Two snips handles hinge on this pin, which passes through four steel ears, each 2 mm thick with a 5.0 mm hole, stacked 14.2 mm high overall, and through a 5.7 mm long spacer of 5.1 mm bore between the middle two. The outermost and the next ear at each end belong to different handles, so a hard squeeze of 300 N sends 1,300 N from one handle to the other, half of it at each end of the stack. The handles must keep turning freely through 35° in thousands of oiled strokes, the visible end must not catch the hand, and 30,000 tools a year are assembled from one side.

The load is small for the pin: 650 N at each end over a 4.9 mm shank gives about 35 MPa in shear. Soft C10C steel is enough, and it heads and sets well.

The difficulty is closing the pin without locking the hinge. The shank is 14.4 mm long, 0.2 mm more than the stack, and ends in a shoulder. Only a 3.1 mm tenon beyond it is spun over, on a washer that rests on the shoulder. The tenon has 40 % of the shank's area, so it yields before the shank swells in the holes. The 0.1 mm of play round the shank stays.

The visible head is a smooth dome, 8.2 mm wide and 2.8 mm high. The rivet is cold headed from wire and nickel plated.

The part in FreeCAD (millimetres):

```python
"""Handle rivet."""

import math

import FreeCAD as App
import Part
from FreeCAD import Vector

PIN_D = 4.9
HANDLE_W = 12
EAR_STEP = 1.1
EAR_TOP = HANDLE_W / 2 + EAR_STEP
DOME_D, DOME_H, DOME_PLAY = 8.2, 2.8, 0.2
TENON_D, SET_D, SET_H = 3.1, 4.6, 1.2
BURR_T = 0.5
DOME_GRIP = 2 * EAR_TOP + DOME_PLAY
DOME_R = DOME_H - 0.1
SET_R = 0.8

z = -DOME_GRIP - BURR_T
c45 = math.sqrt(0.5)

# domed head
top = Vector(0, 0, DOME_H)
dome_start = Vector(DOME_D / 2 - DOME_R, 0, DOME_H)
dome_mid = Vector(DOME_D / 2 - DOME_R + DOME_R * c45, 0, DOME_H - DOME_R + DOME_R * c45)
dome_end = Vector(DOME_D / 2, 0, DOME_H - DOME_R)

side = Part.makePolygon([
    dome_end,
    Vector(DOME_D / 2, 0, 0),
    Vector(PIN_D / 2, 0, 0),
    # shank, down to the tenon's root
    Vector(PIN_D / 2, 0, -DOME_GRIP),
    Vector(TENON_D / 2, 0, -DOME_GRIP),
    # tenon and its set end
    Vector(TENON_D / 2, 0, z),
    Vector(SET_D / 2, 0, z),
    Vector(SET_D / 2, 0, z - SET_H + SET_R),
])
set_start = Vector(SET_D / 2, 0, z - SET_H + SET_R)
set_mid = Vector(SET_D / 2 - SET_R + SET_R * c45, 0, z - SET_H + SET_R - SET_R * c45)
set_end = Vector(SET_D / 2 - SET_R, 0, z - SET_H)
bottom = Vector(0, 0, z - SET_H)

profile = Part.Wire(
    [Part.makeLine(top, dome_start), Part.Arc(dome_start, dome_mid, dome_end).toShape()]
    + side.Edges
    + [
        Part.Arc(set_start, set_mid, set_end).toShape(),
        Part.makeLine(set_end, bottom),
        Part.makeLine(bottom, top),
    ]
)

result = Part.Face(profile).revolve(Vector(0, 0, 0), Vector(0, 0, 1), 360)
Part.show(result)
```
